Design the lid of a small pump's crankcase. It keeps stray drops and dirt off the crank. The case's flat top is the datum, and the motor's shaft is the centre.

The case is round, 27.8 mm across, and squared out on the cylinder's side to a flat 14 mm from the centre. The squared part is 27 mm wide and 6.5 mm deep. The shaft's end turns 0.4 mm below the datum. The cylinder butts against the flat side. Its mouth is 14 mm across, with its axis 4.1 mm below the datum, so the mouth's upper part stands open above the case.

Two case lugs, 16.8 mm from the centre, have 2.4 mm holes for 2.2 mm screws. With the cylinder at 90 degrees, they lie at 20 and 200 degrees. Each lug is 5.2 mm wide and ends 2.6 mm beyond its hole's centre, with corners rounded to 2.5 mm. The same screws hold the whole pump down and must stay tight beside a warm motor. Annual quantity is 200,000.

The screws clamp the pump through this lid, so its material must not creep under their heads when warm. PA6 with 30% glass holds, and is stiff enough for a plate only 1.5 mm thick.

The plate follows the case's outline, including the flat side and both lugs, so it covers the case with no overhang. Its underside is plain, because the shaft turns only 0.4 mm below it. The lugs have 2.4 mm clearance holes.

On the cylinder's side an upright apron, 12 mm wide and 1.6 mm thick, rises 3.4 mm above the datum. The open part of the mouth reaches 2.9 mm up and is about 11.3 mm wide at the datum, so the apron covers all of it.

With every feature on the upper side, the lid is injection moulded in a simple two-part tool that parts at its underside.

The part in CadQuery (millimetres):

```python
"""Crank cover. The case's flat top, on which it lies, is at z = 15.9; the shaft is the z axis, and the cylinder lies toward +y."""

import cadquery as cq

DRAFT = 1
CLEAR = {2.2: 2.4, 2.9: 3.2}
CASE_R = 12.3
CASE_WALL = 1.6
CASE_TOP = 15.9
LID_T = 1.5
FACE_Y = 14
MOUNT_R = 16.8
MOUNT_TURN = 20
CRANK_Z = 11.8
CYLINDER_R = 8.3
CYLINDER_SCREWS = 22

# The case's outline: its round, and the squared part toward the cylinder
cover = (
    cq.Workplane("XY", origin=(0, 0, CASE_TOP))
    .circle(CASE_R + CASE_WALL)
    .extrude(LID_T, taper=DRAFT)
)
pad = (
    cq.Workplane("XY", origin=(0, FACE_Y - 3, CASE_TOP))
    .rect(CYLINDER_SCREWS + 5, 7)
    .extrude(LID_T, taper=DRAFT)
)
cover = cover.union(pad)

# Ears
ear_plan = cq.Sketch().rect(7 + 2.6, 5.2).vertices().fillet(2.5)
ear = (
    cq.Workplane("XY", origin=(MOUNT_R + (2.6 - 7) / 2, 0, CASE_TOP))
    .placeSketch(ear_plan)
    .extrude(LID_T, taper=DRAFT)
)
for turn in (MOUNT_TURN, MOUNT_TURN + 180):
    cover = cover.union(ear.rotate((0, 0, 0), (0, 0, 1), turn))

screw_holes = (
    cq.Workplane("XY", origin=(0, 0, CASE_TOP - 1))
    .polarArray(MOUNT_R, MOUNT_TURN, 360, 2)
    .circle(CLEAR[2.2] / 2)
    .extrude(LID_T + 2)
)
cover = cover.cut(screw_holes)

# Flat face toward the cylinder
beyond_face = cq.Workplane("XY", origin=(0, FACE_Y, CASE_TOP - 1)).box(
    40, 5, LID_T + 2, centered=(True, False, False)
)
cover = cover.cut(beyond_face)

tab = cq.Workplane("XY", origin=(0, FACE_Y - 0.8, CASE_TOP)).box(
    12, 1.6, CRANK_Z + CYLINDER_R - 0.8 - CASE_TOP, centered=(True, True, False)
)
result = cover.union(tab)
```
